- Turns an encoder's glass disc with a motor shaft, at up to 5,000 rpm and about 100 °C.
- All positions from the hub's front face, which rests on a shaft shoulder.
- Shaft tail: 8.97 mm, with a key 3 wide standing 1.2 above it; a nut and 16 mm washer clamp the rear face at 23.5.
- Bearings: two of 15 bore and 5 wide, from 3.8 to 8.8 and from 10.8 to 15.8, bonded. A wave washer, 1.0 high, presses on the front one and is held by a 1 mm circlip.
- Disc: glass, 39 x 18 x 1, front face at 19.1, tracks at radius 17.5. It must be centred to 0.003 on the running axis.
- A fixed board with a 17 bore lies from 21.8 to 23.4.
- Quantity: 6,000 a year.

No turned pilot would centre the disc to 0.003 mm by itself. The pilot is therefore 17.7 mm, with 0.15 of play a side, and the disc is moved into place on its 24 mm flange and bonded there.

Stainless 303 turns cleanly and needs no coating on its fits. The bearing seat, 14.98 mm, and the bore are cut in one chucking so that they run together. A 17 mm collar at 15.8 stops the rear bearing, and a groove at 1.8 takes the circlip that holds the preload.

The 9 mm bore has a broached keyway 1.4 deep, right through. At its corners it leaves 1.4 mm of wall, and 1.06 under the circlip groove, which is enough because in running the key passes only the encoder's drag and inertia. Behind the disc the hub returns to 15 and clears the board by 1 mm all round.

The part in FreeCAD (millimetres):

```python
"""Encoder hub."""

import FreeCAD as App
import Part
from FreeCAD import Vector

LEAD = 0.5  # lead-in chamfers
BREAK = 0.3  # broken edges
KEY_PLAY = 0.02
BONDED_SEAT = 0.02
ENCODER_BEARING = (15, 24, 5)  # 6802
ENCODER_WAVE = dict(outside=18.6, bore=15.3, thick=0.25, high=1)  # as fitted; free it is 1.9 high
ENCODER_CLIP = dict(thick=1, groove=14.3, slot=1.1, lug=3.6, band=2.2, gap=3.3, wide=3.4, eye=1.7)  # DIN 471 15 x 1
HUB_KEY = dict(wide=3, high=3, long=10, deep=1.8, hub=1.4)
TAIL_D = 9
FLEXURE_AT = 160.5
FLEXURE_T = 0.3
BASE_AT = FLEXURE_AT + FLEXURE_T
BASE_T = 8
BASE_L = 12
HUB_AT, HUB_L, HUB_COLLAR_D, HUB_FLANGE_D, HUB_FLANGE_T = 157, 23.5, 17, 24, 1.5
CODE_DISC_BORE = 18
CODE_DISC_T = 1
CENTRING = 0.15  # the disc's play on its pilot, a side: room to centre its tracks on the running axis
DUST_RING_H = 10
ENCODER_BOARD_AT = BASE_AT + BASE_T + DUST_RING_H
SENSOR, SENSOR_GAP = (5, 5, 0.9), 0.8
CODE_DISC_AT = ENCODER_BOARD_AT - SENSOR[2] - SENSOR_GAP - CODE_DISC_T


def section(points):
    """The half section of a round piece, through points (radius, z)."""
    corners = [Vector(r, 0, z) for r, z in points]
    return Part.Face(Part.makePolygon(corners + corners[:1]))


HUB_R, HUB_SHOULDER, HUB_SEAT = (ENCODER_BEARING[0] - BONDED_SEAT) / 2, BASE_AT + BASE_L - HUB_AT, CODE_DISC_AT - HUB_AT
HUB_CLIP_AT, DISC_PILOT_R = BASE_AT - ENCODER_WAVE["high"] - ENCODER_CLIP["thick"], CODE_DISC_BORE / 2 - CENTRING
HUB_GROOVE = (ENCODER_CLIP["groove"] / 2, HUB_CLIP_AT - HUB_AT, ENCODER_CLIP["slot"])
HUB_FRONT_LINE = [
    (HUB_R - BREAK, 0), (HUB_R, LEAD), (HUB_R, HUB_SHOULDER), (HUB_COLLAR_D / 2, HUB_SHOULDER), (HUB_COLLAR_D / 2, HUB_SEAT - HUB_FLANGE_T),
    (HUB_FLANGE_D / 2, HUB_SEAT - HUB_FLANGE_T), (HUB_FLANGE_D / 2, HUB_SEAT)]
HUB_REAR_LINE = [
    (HUB_R - BREAK, HUB_L), (HUB_R, HUB_L - BREAK), (HUB_R, HUB_SEAT + CODE_DISC_T), (DISC_PILOT_R - BREAK, HUB_SEAT + CODE_DISC_T),
    (DISC_PILOT_R, HUB_SEAT + CODE_DISC_T - BREAK), (DISC_PILOT_R, HUB_SEAT), (HUB_FLANGE_D / 2, HUB_SEAT)]

bore, (root, edge, width) = TAIL_D / 2, HUB_GROOVE
hub = section([*HUB_FRONT_LINE, *HUB_REAR_LINE[-2::-1], (bore + BREAK, HUB_L), (bore, HUB_L - BREAK), (bore, BREAK), (bore + BREAK, 0)])
hub = hub.revolve(Vector(0, 0, 0), Vector(0, 0, 1), 360)
groove = section([(root, edge), (root + 1, edge), (root + 1, edge + width), (root, edge + width)])
hub = hub.cut(groove.revolve(Vector(0, 0, 0), Vector(0, 0, 1), 360))
key_wide = HUB_KEY["wide"] + KEY_PLAY
hub = hub.cut(Part.makeBox(bore + HUB_KEY["hub"], key_wide, HUB_L, Vector(0, -key_wide / 2, 0)))

result = hub
Part.show(result)
```
